A shell of cold-impact polypropylene copolymer, full of water gel, needs a bottom that closes it for life. 5,000 are needed a year. Datum: centre of the shell's rim, z = 0 in the rim plane; the bench is at z −5.6.

Requirements:
- Meet the rim: 2 wide, outline 210 × 170, corners R9, with a 150 × 2 lip in front.
- Hold twenty cross-shaped posts, blades 8 × 1.2 at ±45°, ending at z 0: x 0, ±34, ±68 with y −42.5 and −8; x −26.5, 9.5, 45.5, 70 with y 25 and 61; (−71, 30.5) and (−71, 65.5).
- Seat a 6 mm foam sheet, nipped 0.5 by shoulders at z 4.4.
- Admit an 8 mm filling nozzle at (91, 8.25), with air leaving round it; then take a 20 mm closing disc, 1.5 thick, with a 0.5 mm weld layer, 1 mm clear of the bench.
- Hold four rubber discs, 12 × 3, at (±90, ±70), each carrying up to 110 N.
- Withstand 0.4 bar from inside at −25 °C.

The joint must stay tight through every freeze, so I weld it, and that settles the resin: the shell's own cold-impact polypropylene copolymer, since homopolymer turns brittle near 0 °C. It is injection moulded so that ribs, port and foot rings come in one shot.

The plate is 2.5 mm thick. A 40 mm strip between posts and wall sees 0.04 × 40² / (2 × 2.5²) = 5 MPa, with more close to the posts. The foam puts the inner face at z −1.1, so ribs 1.1 mm high rise from it to meet the rim and posts. They are moulded 0.8 mm taller, as stock for the hot plate.

The port is 12 mm, which leaves 2 mm round the nozzle. It ends flush inside, so no collar traps air. Outside, a recess 1 mm deep centres the disc and keeps it off the bench.

The foot rings are 2 mm deep inside and narrow toward the mouth, so they grip the rubber without glue. A lead-in helps it start.

The part in CadQuery (millimetres):

```python
"""Base, drawn as welded: its melt stock has become beads. Here z = 0 is the bench, 5.6 below the brief's rim plane."""

from math import radians, tan
import cadquery as cq

LENGTH = 210
WIDTH = 170
RIM_Z = 5.6  # the plane in which the base is welded on
CORNER_R = 9
EDGE_R = 1.2
WALL = 2
LEDGE_L = 150
LEDGE_OUT = 2
WELL_X = 91
LEAD_IN = 0.5
LARGE_PITCH = 16.5
VIAL_PITCH = 17.5
VIAL_Y = 13
VIAL_COLUMNS = 20
VIAL_WELLS = [(-WELL_X + c * VIAL_COLUMNS, VIAL_Y + i * VIAL_PITCH) for c in range(2) for i in range(4)]
BLOCK_AT = (9.5, 43)
PITCH = 9
CRADLE_AT = (1, -42.5)
BASE_Z, BASE_T, BASE_DRAFT = 2, 2.5, 2
BASE_TOP = BASE_Z + BASE_T
MELT, BEAD_H = 0.8, RIM_Z - BASE_TOP  # stock on each weld face of shell and base, and the bead that the weld makes of it
BEAD_W = WALL * MELT / BEAD_H
FOOT_D, FOOT_H, FOOT_GRID = 12, 3, (180, 140)
RING_D, RING_H, FOOT_GRIP, FOOT_BARB = 15, 1, 0.4, 5
PORT_AT, PORT_D, PORT_SINK, PORT_TAPER = (WELL_X, LARGE_PITCH / 2), 12, 1, 2
PLUG_D = 20
PLUG_PLAY = 0.15
TIE_W = 8
TIE_T = 1.2
TIE_TURN = 45
FLOOR_TIE_PITCH, FLOOR_TIE_Y, DECK_TIE_X = 34, -8, 70
BLOCK_TIE_X = [BLOCK_AT[0] + n * PITCH for n in (-4, 0, 4)]
TIES = [*[(n * FLOOR_TIE_PITCH, y) for n in range(-2, 3) for y in (CRADLE_AT[1], FLOOR_TIE_Y)],
        *[(x, BLOCK_AT[1] + n * PITCH) for x in (*BLOCK_TIE_X, DECK_TIE_X) for n in (-2, 2)], *VIAL_WELLS[5::2]]


def outlines(inset):
    """The outline of the shell at its rim, and that of the front ledge."""
    shell = cq.Sketch().rect(LENGTH - 2 * inset, WIDTH - 2 * inset).vertices().fillet(CORNER_R - inset)
    ledge_y = -WIDTH / 2 - LEDGE_OUT + inset + CORNER_R / 2
    ledge = cq.Sketch().push([(0, ledge_y)]).rect(LEDGE_L - 2 * inset, CORNER_R)
    return shell, ledge


def footprint(inset, z, height, draft=0):
    """A plate with the outline of the shell and its front ledge, which narrows downward from its top."""
    low = outlines(inset + height * tan(radians(draft)))
    high = outlines(inset)
    shell, ledge = [
        cq.Workplane("XY", origin=(0, 0, z))
        .placeSketch(bottom, top.moved(cq.Location(cq.Vector(0, 0, height))))
        .loft()
        for bottom, top in zip(low, high)
    ]
    return shell.union(ledge)


def frustum(diameter, length, angle, at, up=False):
    """A cone that narrows downward, or upward, from its mouth."""
    tip = diameter / 2 - length * tan(radians(angle))
    return cq.Solid.makeCone(diameter / 2, tip, length, cq.Vector(*at), cq.Vector(0, 0, 1 if up else -1))


def at_feet(shape):
    """The shape at each of the four feet."""
    return cq.Workplane("XY").rarray(*FOOT_GRID, 2, 2).eachpoint(lambda loc: shape.moved(loc))


# closes the shell from below
base = footprint(0, BASE_Z, BASE_T, BASE_DRAFT).faces("<Z").edges().fillet(EDGE_R)

# weld ribs under the shell's rim and under each tie, with their bead
rim = footprint(0, BASE_TOP, BEAD_H).cut(footprint(WALL + BEAD_W, BASE_TOP, BEAD_H))
base = base.union(rim)
for turn in TIE_TURN, -TIE_TURN:
    ties = cq.Sketch().push(TIES).rect(TIE_W + BEAD_W / 2, TIE_T + BEAD_W / 2, angle=turn)
    base = base.union(cq.Workplane("XY", origin=(0, 0, BASE_TOP)).placeSketch(ties).extrude(BEAD_H))

# the fill port ends flush with the inner face, so that the air leaves by it; its recess centres the plug
base = base.cut(cq.Workplane(obj=frustum(PLUG_D + 2 * PLUG_PLAY, PORT_SINK, PORT_TAPER, (*PORT_AT, BASE_Z), up=True)))
base = base.cut(cq.Workplane(obj=frustum(PORT_D, BASE_T, PORT_TAPER, (*PORT_AT, BASE_Z), up=True)))

# rings grip the feet; each narrows toward its mouth, as a barb, and has a lead-in
base = (
    base
    .union(at_feet(frustum(RING_D, RING_H, BASE_DRAFT, (0, 0, BASE_Z))))
    .cut(at_feet(frustum(FOOT_D - FOOT_GRIP, FOOT_H, FOOT_BARB, (0, 0, FOOT_H))))
    .cut(at_feet(frustum(FOOT_D + LEAD_IN, 2 * LEAD_IN, 45, (0, 0, BASE_Z - RING_H), up=True)))
)

result = base
```
